The plate closes one end of a gripper's extruded body and holds the walls of a jaw guide that runs out there.

- Datum: end face of the body; y from its middle, z from its top.
- Body outline 184 × 120 mm. The roof lies at z −1.5; side covers bring it to z 0 beyond y ±54.
- M6 threads in the body: y ±82 at z −19, −44, −69, −94; y 0 and ±63 at z −9.5.
- 6 mm dowels at y 0 and −63, z −103, one in each guide wall, standing 8 mm out of the body.
- At full opening a driver and rack end come 10 mm past the datum, at y −47 to −25, z −93 to −59.
- Users want threads for small brackets.
- Dry hall, IP30; 400 a year.

What decides the thickness is the driver, which comes 10 mm out of the body. A 16 mm plate with a 13 mm deep pocket leaves it 3 mm of air and keeps a 3 mm closed wall outside. The pocket runs from y −72 to 72, which also takes out weight, and stops at z −96 so that solid metal remains round the dowels.

Both dowel seats are round reamed holes. A slot would let the two guide walls spread, and holding them 63 mm apart is the dowels' job. The eleven M6 heads sink into counterbores.

The plate is milled from 6061 from both faces and hard anodised. Its top edge follows the roof and the raised side covers. Two M5 threads in the sides and an M4 in the top take brackets. A shallow step runs along the foot of the outer face.

CAD program (CadQuery, mm):

```python
"""End plate, drawn lying flat: x and y here are the brief's y and z, and z runs outward from the end face of the body."""

import cadquery as cq

PITCH = {2.5: 0.45, 3: 0.5, 4: 0.7, 5: 0.8, 6: 1, 8: 1.25, 10: 1.5}
CLEAR = {3: 3.4, 4: 4.5, 5: 5.5, 6: 6.6, 8: 9, 10: 11}
COUNTERBORE = {4: (8, 4.5), 5: (10, 5.5), 6: (11, 6.5), 8: (15, 9), 10: (18, 11)}
LEAD_IN = 0.3
REAM_STOCK = 0.2
REAM_RUN_OUT = 1


def both(size):
    return (-size, size)


def mirrored(half):
    return [*half, *((-x, y) for x, y in reversed(half))]


BODY_W = 184
BODY_H = 120
END_T = 16
SHEET_T = 1.5
SIDE_Y = BODY_W / 2
ROOF_Z = -SHEET_T
COVER_Y = 54
END_SCREW_Y, END_SCREW_ZS, END_TOP_YS, END_TOP_Z = 82, (-19, -44, -69, -94), (-63, 0, 63), -9.5
END_SCREWS = [(y, z) for y in both(END_SCREW_Y) for z in END_SCREW_ZS] + [(y, END_TOP_Z) for y in END_TOP_YS]
END_PINS = [(0, -103), (-63, -103)]  # one in each wall of the channel whose slot runs out at this end
END_PIN_D, END_PIN_DEPTH = 6, 8
END_STEP_H, END_STEP_DEPTH = 2.5, 1
END_PLATE = mirrored([(COVER_Y - 3, ROOF_Z), (COVER_Y + 1, 0), (SIDE_Y - 2, 0), (SIDE_Y, -2), (SIDE_Y, 2 - BODY_H), (SIDE_Y - 2, -BODY_H)])
END_POCKET_DEPTH = 13
END_PLATE_EDGES = [("YZ", (SIDE_Y, -58, END_T / 2), 5, 8), ("ZY", (-SIDE_Y, -58, END_T / 2), 5, 8),
                   ("ZX", (40, ROOF_Z, END_T / 2), 4, 8)]  # for brackets

plate = (
    cq.Workplane("XY")
    .polyline(END_PLATE)
    .close()
    .extrude(END_T)
    .edges("|Z")
    .edges(cq.selectors.BoxSelector((-COVER_Y + 2, ROOF_Z - 0.5, 0), (COVER_Y - 2, ROOF_Z + 0.5, END_T)))
    .fillet(6.5)
)

pocket = (
    cq.Workplane("XY")
    .center(0, (-96 - 19) / 2)
    .rect(144, 96 - 19)
    .extrude(END_POCKET_DEPTH)
    .edges("|Z")
    .fillet(8.5)
)
step = cq.Workplane("XY").box(BODY_W + 20, END_STEP_H + 10, END_STEP_DEPTH, centered=(True, False, False))
plate = plate.cut(pocket).cut(step.translate((0, -BODY_H - 10, END_T - END_STEP_DEPTH)))

# Clearance holes and counterbores for ISO 4762 screws.
plate = (
    plate.copyWorkplane(cq.Workplane("XY", origin=(0, 0, END_T)))
    .pushPoints(END_SCREWS)
    .cboreHole(CLEAR[6], *COUNTERBORE[6])
)

# Reamed holes have a lead-in, and their pilot hole under them.
r = END_PIN_D / 2
pilot_r = r - REAM_STOCK / 2
pin_hole = (
    cq.Workplane("XZ")
    .polyline([
        (0, 0),
        (r + LEAD_IN, 0),
        (r, LEAD_IN),
        (r, END_PIN_DEPTH),
        (pilot_r, END_PIN_DEPTH),
        (pilot_r, END_PIN_DEPTH + REAM_RUN_OUT),
        (0, END_PIN_DEPTH + REAM_RUN_OUT),
    ])
    .close()
    .revolve(360, (0, 0, 0), (0, 1, 0))
)
for x, y in END_PINS:
    plate = plate.cut(pin_hole.translate((x, y, 0)))

# Threads are plain; blind threads have their pilot hole under them.
for plane, mouth, d, depth in END_PLATE_EDGES:
    thread = cq.Workplane(plane, origin=mouth).circle(d / 2).extrude(-depth)
    pilot = cq.Workplane(plane, origin=mouth).circle((d - PITCH[d]) / 2).extrude(-(depth + 2.5 * PITCH[d]))
    plate = plate.cut(thread).cut(pilot)

result = plate
```
